An optical module needs its type, serial number and approvals where a technician can read them with the module in hand. The place is a recess in the nickel-plated lid: 40.1 x 16.3 mm at the top, 0.15 mm deep, corner radius 1.9 mm, with walls that slope inward by 0.09 mm to the floor. The lid slides into a close metal cage, so nothing may stand above the recess or lift at an edge. The case reaches 70 °C. Print is added by us, one serial per module, 50,000 a year.

White self-adhesive polyester takes fine print and stands 70 °C. At 0.1 mm thick it lies 0.05 mm below the lid's face, so the cage doesn't rub it.

I make it 39.3 x 15.5 mm. That leaves 0.4 mm all round at the top of the recess and about 0.3 at its floor, enough to place it by hand without an edge climbing the sloping wall.

The corners have a 1.5 mm radius, which keeps the gap even round the recess's corners and gives no sharp point to peel. It is cut with a steel-rule die.

The model, in CadQuery:

```python
"""Label."""

import cadquery as cq

LABEL_L = 39.3
LABEL_W = 15.5
LABEL_T = 0.1
LABEL_R = 1.5

result = (
    cq.Workplane("XY")
    .rect(LABEL_L, LABEL_W)
    .extrude(LABEL_T)
    .edges("|Z")
    .fillet(LABEL_R)
)
```
